Please design the plate that closes the underside of a six-rotor drone and ties its arm spars together. Positions are from its centre, x to the side and y to the rear.

- Six spar feet, every 60° from +x, each with M4 threads at 66 and 80 mm radius and a 4 mm dowel at 73, standing out 3 mm. Each may pull outwards with 1.3 kN.
- The plastic shell's floor is open to 84 mm radius, with notches to 89.5 at the feet. It is flat to 92, for bonding.
- Payload, 5 kg at 3 g: four M4 threads on a 100 mm square.
- Power board on M3 pillars at (±29, ±22).
- Radio with M3 threads at (±19, ±17). It sheds 5 W through its base.
- A 12 mm socket at (-65, -37) and two 6.35 mm antenna sockets at (±24, 72).

Water must drain out and air pressure must equalise. Volume is 150 a year.

A flat 184 mm disc covers the shell's opening and notches and ends where the floor stops being flat. I cut it by laser from 1.5 mm 6061-T6, then tumble and anodise it. Aluminium also spreads the radio's heat: 5 W over 0.027 m² at 7.5 W/m²K is a rise of about 25 K in still air.

The dowels locate the spars, so their holes are reamed to 4.05 mm. The spar screws have 4.5 mm clearance and don't fight them. If a dowel took the whole 1.3 kN, its bearing pressure would be 1,300 / (4 × 1.5) = 217 MPa, which the sheet bears.

A 1.5 mm sheet is too thin for useful M4 threads. Four reamed 7.1 mm holes take clinched standoffs instead, each carrying 37 N at 3 g. Four 4 mm holes between the spar feet drain and vent the body.

The part in CadQuery (millimetres):

```python
"""Belly plate."""

import math
import cadquery as cq

M3_CLEAR = 3.4
M4_CLEAR = 4.5
ARMS = 6
BELLY_D, BELLY_T, DRAIN_D, DRAINS = 184, 1.5, 4, [(0, -79), (0, 79), (69, -40), (-69, 40)]  # they also vent the barometer
PAYLOAD_SQUARE = 100
CLINCH_HOLE = 7.1
OUTLET_AT, OUTLET_HOLE = (-65, -37), 12.2
ANTENNAS = [(-24, 72), (24, 72)]
SMA_HOLE = 6.5
STANDOFFS = [(x, y) for x in (-29, 29) for y in (-22, 22)]
RADIO_SCREWS = [(x, y) for x in (-19, 19) for y in (-17, 17)]
PAYLOAD_NUTS = [(x * PAYLOAD_SQUARE / 2, y * PAYLOAD_SQUARE / 2) for x in (-1, 1) for y in (-1, 1)]
SPAR_PINS, SPAR_SCREW = (73, 105), 7
DOWEL_SLIP = 4.05
SPAR_FOOT_SCREWS = (SPAR_PINS[0] - SPAR_SCREW, SPAR_PINS[0] + SPAR_SCREW)


def polar(r, angle):
    return r * math.cos(math.radians(angle)), r * math.sin(math.radians(angle))


FOOT_SCREWS, FOOT_PINS = ([polar(r, 360 / ARMS * k) for k in range(ARMS) for r in radii] for radii in (SPAR_FOOT_SCREWS, SPAR_PINS[:1]))

plate = cq.Workplane("XY").circle(BELLY_D / 2).extrude(BELLY_T)
for places, d in ((STANDOFFS + RADIO_SCREWS, M3_CLEAR), (FOOT_SCREWS, M4_CLEAR), (FOOT_PINS, DOWEL_SLIP), (PAYLOAD_NUTS, CLINCH_HOLE),
                  ([OUTLET_AT], OUTLET_HOLE), (ANTENNAS, SMA_HOLE), (DRAINS, DRAIN_D)):
    plate = plate.faces(">Z").workplane(origin=(0, 0, 0)).pushPoints(places).hole(d)

result = plate
```
